Fork trucks with tines 150 × 60 mm pick up a 700 kg robot by a pocket on each side, and each pocket may have to lift 4 kN. The wall toward the robot is held by two upright steel plates, 10 mm thick, 70 high and 56 mm apart between centres; their middle lies 22 mm behind the pocket's. On the right-hand side the same wall also carries a hose clamp with two M6 screws 40 mm apart. The clamp is turned 45° and centred 100 mm behind the pocket's middle and 16 mm above it. One piece should serve both sides. With two on a robot, the yearly number is 3,000.

A closed box guides the tine on all four sides, and hollow section comes that way from the mill. I saw it from standard 200 × 100 × 5 mm in S235, 250 mm long. A height of 90 mm would still clear the tine by 20 mm, but 200 × 90 is not a standard size. The 100 mm section leaves 190 × 90 mm clear, so a 150 × 60 tine has nearly 40 mm of play across, past the clamp's screw ends, and 30 in height for a driver who approaches slightly off line.

The 10 mm outer corner radii leave an 80 mm flat on the short wall, which takes the two 70 mm supporting plates and gives their welds a full, level seat. S235 suits that welding.

The length puts the hose clamp's centre 25 mm from the rear end, clear of the plates. Its two M6 holes are tapped right through the 5 mm wall, which gives five turns of thread. Both sides get them, so there is only one piece to stock. Tumbling takes the burrs off the sawn ends.

The part in OpenSCAD (millimetres):

```openscad
/* Fork pocket. Origin in its middle; on the robot's right-hand side x points toward the robot, y up and z forward. */

$fn = 96;
eps = 0.1;

POCKET_X = [-115, 135];
POCKET_Y = [390, 590];
POCKET_Z = [660, 760];
POCKET_WALL = 5;
HOSE_CLAMP_SCREWS = 40;  // DIN 3015-1 block clamp, group 4

POCKET_SIZE = [for (range = [POCKET_Y, POCKET_Z, POCKET_X]) range[1] - range[0]];
POCKET_CORNER = 10;
POCKET_CLAMP_SEAT = [POCKET_SIZE[0] / 2, 16, 25 - POCKET_SIZE[2] / 2];  // on the wall toward the robot, turned so that the hose rises forward over the supporting plates
POCKET_CLAMP_ANGLE = -45;
POCKET_TAP_D = 6;


module rectangle_rounded(w, h, r) {
    offset(r = r)
        square([w - 2 * r, h - 2 * r], center = true);
}


module pocket_taps() {
    translate(POCKET_CLAMP_SEAT)
        rotate([POCKET_CLAMP_ANGLE, 0, 0])
            for (side = [-1, 1])
                translate([eps, side * HOSE_CLAMP_SCREWS / 2, 0])
                    rotate([0, -90, 0])
                        cylinder(d = POCKET_TAP_D, h = POCKET_WALL + 3 + eps);
}


module fork_pocket() {
    w = POCKET_SIZE[0];
    h = POCKET_SIZE[1];
    length = POCKET_SIZE[2];
    difference() {
        linear_extrude(height = length, center = true)
            difference() {
                rectangle_rounded(w, h, POCKET_CORNER);
                rectangle_rounded(w - 2 * POCKET_WALL, h - 2 * POCKET_WALL, POCKET_CORNER - POCKET_WALL);
            }
        pocket_taps();
    }
}


fork_pocket();
```
